This part closes the lower end of a hand-held grinder's tubular handle, and the 137 g tool stands on it. Datum: the handle's lower edge, on the handle's axis.

- Handle: 40.5 mm outside, 36.5 mm bore narrowing upward by 1 degree a side. It rests on this part.
- Chassis: two bosses 4.8 mm across, 11 mm left and right of the axis, end level with the datum. Their 1.8 mm holes, 6 deep, take 2.2 × 6.5 screws.
- Battery cell: 14.5 mm across, centred 3.8 behind the axis, its end 0.5 above the datum. It must not drop.
- USB-C socket: shell 8.94 × 3.26, centred 13.3 in front of the axis, mouth 2.5 below the datum. The plug's grip, up to 12.35 × 6.5, stops 0.45 short of the mouth. The socket's board, 22 wide, ends 1.3 below the datum.
- Room below the datum: 5 mm.
- Dry rooms, claw dust. 100,000 a year.

The plug decides the thickness. With the cap 3.5 mm deep, the socket's mouth lies 1 mm above the table face. A recess of 13 × 7 mm, 0.9 deep, lets the plug's grip sink in with 0.35 mm to spare. The 1.5 mm floor steps up by 0.3 over it, so 0.9 mm remains there.

The cap is moulded in ABS with a straight pull. A lip 4 mm high centres it in the handle with 0.15 mm of play a side. Two pads rise to the datum and meet the chassis's bosses, so the screws clamp solid material. Their heads sit in wells 2 mm deep, clear of the table, and 5 mm of each screw enters its boss. A ring under the cell stops it after 0.5 mm.

The sprue is clipped in a dimple 0.6 mm deep in the underside, so its scar can't make the tool rock. The outer edge has a 3 mm chamfer.

The part in CadQuery (millimetres):

```python
"""Base cap. Z counts up from its underside, so the handle's lower edge is at Z = 3.5; the front is toward -Y."""

from math import radians, tan
import cadquery as cq

DRAFT, PLAY, ROOT_R = 1, 0.15, 0.4  # of the mouldings: degrees, play a side, inside corners
WALL, THIN_WALL, RIB = 2, 1.5, 1
BASE_D, BASE_H, BASE_CHAMFER = 40.5, 3.5, 3
LIP_H = 4
PLUG_W, PLUG_H, PLUG_DEEP, RECESS, DIMPLE_D = 13, 7, 0.9, 0.6, 6  # recesses for the grip of a USB Type-C plug and for the gate's scar
RAIL_H = 9
CELL_D = 14.5
PAD_T = 1.5
PAD_SQUEEZE = 0.45
BOARD_T = 1.2
BOARD_Y = -10.5
USB_W = 8.94
USB_H = 3.26
BASE_SCREWS = 22
WELL_D = 4.8
SCREW_HOLE = 2.4
CELL_H = PAD_T - PAD_SQUEEZE + CELL_D / 2
CELL_Y = CELL_H - RAIL_H / 2


def lean(height, angle=DRAFT):
    return height * tan(radians(angle))


def bore_r(z):
    return BASE_D / 2 - WALL - lean(z - BASE_H)


def section(*points):
    """A half section through (radius, height) points; a third number rounds that corner."""
    outline = [p[:2] for p in points]
    half = cq.Sketch().polygon(outline + outline[:1])
    for p in points:
        if p[2:]:
            half = half.vertices(cq.NearestToPointSelector((p[0], p[1], 0))).fillet(p[2]).reset()
    return half


def rounded_rect(width, height, radius):
    return cq.Sketch().rect(width, height).vertices().fillet(radius).reset()


rim, lip, top, socket = BASE_D / 2, bore_r(BASE_H) - PLAY, BASE_H + LIP_H, (0, BOARD_Y - BOARD_T - USB_H / 2)
profile = section((0, 0), (rim - BASE_CHAMFER, 0, 1), (rim, BASE_CHAMFER, 1), (rim, BASE_H), (lip, BASE_H, ROOT_R), (lip - lean(LIP_H), top, ROOT_R),
                  (lip - THIN_WALL + lean(top), top), (lip - THIN_WALL, THIN_WALL, ROOT_R), (0, THIN_WALL))
cap = cq.Workplane("XZ").placeSketch(profile).revolve(360, (0, 0, 0), (0, 1, 0))

# screw bosses, and a ring under the cell
bosses = (
    cq.Workplane("XY", origin=(0, 0, THIN_WALL))
    .rarray(BASE_SCREWS, 1, 2, 1)
    .circle(WELL_D / 2 + THIN_WALL)
    .extrude(BASE_H - THIN_WALL, taper=DRAFT)
)
ring_plane = cq.Workplane("XY", origin=(0, CELL_Y, THIN_WALL))
ring = ring_plane.circle(CELL_D / 3).extrude(BASE_H - THIN_WALL, taper=DRAFT).cut(
    ring_plane.circle(CELL_D / 3 - RIB).extrude(BASE_H - THIN_WALL, taper=-DRAFT)
)
inside = lip - THIN_WALL - 1
cap = (
    cap.union(bosses)
    .union(ring)
    .edges(cq.selectors.BoxSelector((-inside, -inside, THIN_WALL - 0.1), (inside, inside, THIN_WALL + 0.1), boundingbox=True))
    .fillet(ROOT_R)
)
cap = (
    cap.faces("<Z")
    .workplane(origin=(0, 0, 0))
    .rarray(BASE_SCREWS, 1, 2, 1)
    .cboreHole(SCREW_HOLE, WELL_D, BASE_H - THIN_WALL)
)

# the floor steps up over the plug's recess
step = (
    cq.Workplane("XY", origin=(*socket, THIN_WALL))
    .placeSketch(rounded_rect(PLUG_W + 2 * RIB, PLUG_H + 2 * RIB, 3 + RIB))
    .extrude(PLUG_DEEP - RECESS)
)
socket_plane = cq.Workplane("XY", origin=(*socket, 0))
usb = socket_plane.placeSketch(rounded_rect(USB_W + 3 * PLAY, USB_H + 3 * PLAY, 0.6)).extrude(WALL)
plug = socket_plane.placeSketch(rounded_rect(PLUG_W, PLUG_H, 3)).extrude(PLUG_DEEP)
dimple = cq.Workplane("XY").circle(DIMPLE_D / 2).extrude(RECESS)

result = cap.union(step).cut(usb).cut(plug).cut(dimple)
```
